A small quadcopter carries its battery strapped against the flat underside of an aluminium plate. Something has to stop the pack sliding and protect its soft wrapper.

Measured from the plate's centre, x across the pack and y along it:
- The pack is 30 mm wide, weighs up to 97 g and lies along y.
- A 12 mm strap passes through slots at x = ±13 mm, each 3 mm wide and reaching y = ±7.5 mm, with 0.75 mm chamfers round them.
- Screws in 4.6 mm countersinks lie at y = ±18 mm and must stay reachable.
- Four spare 2.2 mm holes for smaller boards, empty here, lie at x = ±10 mm, y = ±10 mm.
- Two screw heads at x = ±24 mm, outside the pack, stand 2 mm below the plate.
- One piece goes in front of the strap and one behind it.
- It sees grass, dust and landings on hard ground.
- Pilots replace it by hand, without tools.

Two are used per aircraft, so 4,000 a year.

Grip and cushioning both point to rubber. EPDM stands outdoor use, and self-adhesive strip lets a pilot change a pad by hand.

The free space sets the outline. From the end of the strap slots at 7.5 mm to the edge of the countersink at 15.7 mm there are 8.2 mm, so the pad is 8 mm wide. At 24 mm long it stays inside the 30 mm pack and supports most of its width. Each pad covers two of the spare holes, which cost it 7.6 of its 189 mm² of bond, or 4%. Corners of 2 mm radius keep clear of the strap slots and are slower to peel than square ones.

The pad is 2 mm thick, level with the screw heads beside the pack. A flat outline with no holes needs only one stroke of a steel-rule die.

CAD program (CadQuery, mm):

```python
"""Battery pad, drawn about its own centre, which sits at y = 11.5 or -11.5 from the plate's centre.

The face at z = PLATE_Z, the pad's thickness, is stuck to the plate; the face at z = 0 meets the pack.
"""

import cadquery as cq

PLATE_Z = 2
PAD_L = 24
PAD_W = 8
PAD_R = 2

result = (
    cq.Workplane("XY")
    .rect(PAD_L, PAD_W)
    .extrude(PLATE_Z)
    .edges("|Z")
    .fillet(PAD_R)
)
```
